- Task: the output of a robot joint. It drives the next link, guides cables through the joint and carries the output's angle to its rear.
- Datum: the output face; depths run into the joint.
- Driven link: 36 mm spigot; eight M3 screws on a 54 mm circle, at 15° and 75° in each quadrant; a 4 mm pin on 44 mm at 15°.
- Gear ring: 62.5 mm outside, face at 7 mm, bore 45 mm, 2.8 mm deep. Behind it sixteen M3 threads on 54 mm, at 0°, 30°, 45° and 60° in each quadrant, start at 11 mm and are 10 mm deep. An O-ring of 47 x 1 mm in the gear ring's face seals against the flange.
- Rotor: bore 17 mm, turning at 3,000 rpm about the cable way. A bearing of 15 mm bore lies at 80 to 84 mm.
- Encoder carrier: 15 mm socket on the rear end at 92.5 mm; its M2 set screw presses at 90 mm, at 270°.
- A plug of 10.2 x 5.2 mm must pass.
- Load: 54 N m. Quantity: 1,500 yearly.

Flange and cable tube are one piece of aluminium 7075, turned from bar, milled and anodised. This costs chips, but there is no joint that could leak or shift the angle reading.

The plug's diagonal is 11.4 mm, so the bore is 12 mm. The tube is 14.98 mm outside, with a wall of 1.5 mm and about 1 mm of air to the rotor.

Twelve M3 cap screws of class 12.9 sit in counterbores 3.3 mm deep. At 2 N m each pulls about 3.3 kN, so with friction of 0.1 they grip 12 x 3.3 x 0.1 x 27 = 107 N m, twice the load. Four more screws have button heads in notches 2.4 mm deep at the rim. No head stands out of the output face.

The link's eight threads run through the full 7 mm. A 44.99 mm pilot centres the flange in the gear. A flat on the tube, 0.4 mm deep, gives the encoder's set screw one angle to press on.

The part in FreeCAD (millimetres):

```python
"""Output flange."""

import math
import FreeCAD as App
import Part
from FreeCAD import Vector

NECK_D = 62.5
FLANGE_H = 7
SEAM = 0.2
BORE, BORE_MOUTH = 12, 1.5  # the way for the robot's cables, and the radius of its front mouth
NOTCH_W, NOTCH_H, NOTCH_EDGE = 8, 2.4, 2
EDGE = 0.3  # broken edges and lead-ins
REGISTER_PLAY = 0.01  # the pilot that enters the gear ring
COMPOUND_PLAY = 0.02  # for retaining compound
CLEARANCE = {2: 2.4, 2.5: 2.9, 3: 3.4}
COUNTERBORE = {2.5: 5, 3: 6}
SUNK = 0.3  # heads lie so far under their face
OUTPUT_CIRCLE = 54
NOTCHES = [90 * k for k in range(4)]
LINK_THREADS = [a + b for a in NOTCHES for b in (15, 75)]  # eight M3 for the driven link
FLANGE_SCREWS = [a + b for a in NOTCHES for b in (30, 45, 60)]
LINK_PILOT_D, LINK_PILOT_H = 36, 4  # H7 for the driven link
LINK_PIN_D, LINK_PIN_DEPTH, LINK_PIN_CIRCLE, LINK_PIN_ANGLE = 4, 3.5, 44, 15  # H7
FLANGE_PILOT_D, FLANGE_PILOT_H = 45, 2.5
TUBE_D, TUBE_TOP, TUBE_ROOT = 15, 92.5, 1
FLAT_Z, FLAT_W, FLAT_DEPTH, FLAT_ANGLE = 90, 3, 0.4, 270  # on the tube, for the set screw that clocks the output's encoder

ORIGIN = Vector(0, 0, 0)
X_AXIS = Vector(1, 0, 0)
Z_AXIS = Vector(0, 0, 1)


def polar(diameter, angles):
    """Points (x, y) on a circle."""
    return [Vector(diameter / 2 * math.cos(math.radians(a)), diameter / 2 * math.sin(math.radians(a)), 0) for a in angles]


def half_section(corners):
    """The face of a turned piece. A corner is (diameter, height), with a chamfer, or a radius written negative, as its third size.

    Corners with a third size are square.
    """
    points = [Vector(d / 2, 0, z) for d, z, *_ in corners]
    sizes = [c[2] if len(c) == 3 else 0 for c in corners]
    ends = []
    for k, (p, size) in enumerate(zip(points, sizes)):
        back = (points[k - 1] - p).normalize() * abs(size)
        ahead = (points[(k + 1) % len(points)] - p).normalize() * abs(size)
        ends.append((p + back, p + (back + ahead) * (1 - math.sqrt(0.5)), p + ahead))
    edges = []
    for k, (start, middle, end) in enumerate(ends):
        edges.append(Part.LineSegment(ends[k - 1][2], start).toShape())
        if sizes[k] > 0:
            edges.append(Part.LineSegment(start, end).toShape())
        elif sizes[k] < 0:
            edges.append(Part.Arc(start, middle, end).toShape())
    return Part.Face(Part.Wire(edges))


def drill_point(d):
    return d / 2 / math.tan(math.radians(70))


def pin_hole(d, depth):
    """A reamed blind hole that goes down from z = 0."""
    core, floor = d - 0.2, -depth - 0.6
    corners = [(0, 0), (d + 0.4, 0), (d, -0.2), (d, -depth), (core, -depth), (core, floor), (0, floor - drill_point(core))]
    return half_section(corners).revolve(ORIGIN, Z_AXIS, 360)


TUBE_JOURNAL = TUBE_D - COMPOUND_PLAY
FLANGE_OUTSIDE = [
    (NECK_D, 0, EDGE), (NECK_D, FLANGE_H, SEAM),
    (FLANGE_PILOT_D - REGISTER_PLAY, FLANGE_H), (FLANGE_PILOT_D - REGISTER_PLAY, FLANGE_H + FLANGE_PILOT_H, EDGE),
    (TUBE_JOURNAL, FLANGE_H + FLANGE_PILOT_H, -TUBE_ROOT), (TUBE_JOURNAL, TUBE_TOP, EDGE)]
FLANGE_INSIDE = [
    (BORE + 2 * EDGE, TUBE_TOP), (BORE, TUBE_TOP - EDGE / math.tan(math.radians(30))),  # a centre of 60 degrees
    (BORE, LINK_PILOT_H, -BORE_MOUTH), (LINK_PILOT_D, LINK_PILOT_H), (LINK_PILOT_D, 0, EDGE)]


def notch_outline():
    """One notch, open toward +x, with rounded corners at its mouth."""
    rim, root = NECK_D / 2, OUTPUT_CIRCLE / 2
    # centre of the rounding, which touches the notch's side and the rim
    y = NOTCH_W / 2 + NOTCH_EDGE
    x = math.sqrt((rim - NOTCH_EDGE) ** 2 - y ** 2)
    touch = math.atan2(y, x)
    middle = (touch - math.pi / 2) / 2
    outer = math.asin(NOTCH_W / rim)

    def flank(side):
        """The edges of one side, from the root outward."""
        def on_rim(angle):
            return Vector(rim * math.cos(angle), side * rim * math.sin(angle), 0)

        mouth = Vector(x, side * NOTCH_W / 2, 0)
        bend = Vector(x + NOTCH_EDGE * math.cos(middle), side * (y + NOTCH_EDGE * math.sin(middle)), 0)
        return [
            Part.LineSegment(Vector(root, side * NOTCH_W / 2, 0), mouth).toShape(),
            Part.Arc(mouth, bend, on_rim(touch)).toShape(),
            Part.Arc(on_rim(touch), on_rim((touch + outer) / 2), on_rim(outer)).toShape(),
            Part.LineSegment(on_rim(outer), Vector(NECK_D, side * NOTCH_W, 0)).toShape()]

    end = Part.Arc(Vector(root, -NOTCH_W / 2, 0), Vector(root - NOTCH_W / 2, 0, 0), Vector(root, NOTCH_W / 2, 0)).toShape()
    outside = Part.LineSegment(Vector(NECK_D, NOTCH_W, 0), Vector(NECK_D, -NOTCH_W, 0)).toShape()
    return Part.Face(Part.Wire([end] + flank(1) + [outside] + flank(-1)[::-1]))


notch = notch_outline().extrude(Vector(0, 0, NOTCH_H))
through = 2 * FLANGE_H

flange = half_section(FLANGE_OUTSIDE + FLANGE_INSIDE).revolve(ORIGIN, Z_AXIS, 360)
for angle in NOTCHES:
    flange = flange.cut(notch.rotated(ORIGIN, Z_AXIS, angle))
for p in polar(OUTPUT_CIRCLE, NOTCHES):
    flange = flange.cut(Part.makeCylinder(CLEARANCE[3] / 2, through, p))
for p in polar(OUTPUT_CIRCLE, FLANGE_SCREWS):
    flange = flange.cut(Part.makeCylinder(COUNTERBORE[3] / 2, 3 + SUNK, p))
    flange = flange.cut(Part.makeCylinder(CLEARANCE[3] / 2, through, p))
for p in polar(OUTPUT_CIRCLE, LINK_THREADS):
    flange = flange.cut(Part.makeCylinder(3 / 2, through, p))
    flange = flange.cut(Part.makeCone(3.4 / 2, 3 / 2, (3.4 - 3) / 2, p))

pin = pin_hole(LINK_PIN_D, LINK_PIN_DEPTH).rotated(ORIGIN, X_AXIS, 180)
flange = flange.cut(pin.translated(polar(LINK_PIN_CIRCLE, [LINK_PIN_ANGLE])[0]))

flat = Part.makeBox(2 * FLAT_DEPTH, TUBE_D, FLAT_W,
                    Vector(TUBE_JOURNAL / 2 - FLAT_DEPTH, -TUBE_D / 2, FLAT_Z - FLAT_W / 2))
flange = flange.cut(flat.rotated(ORIGIN, Z_AXIS, FLAT_ANGLE))

result = flange
Part.show(result)
```
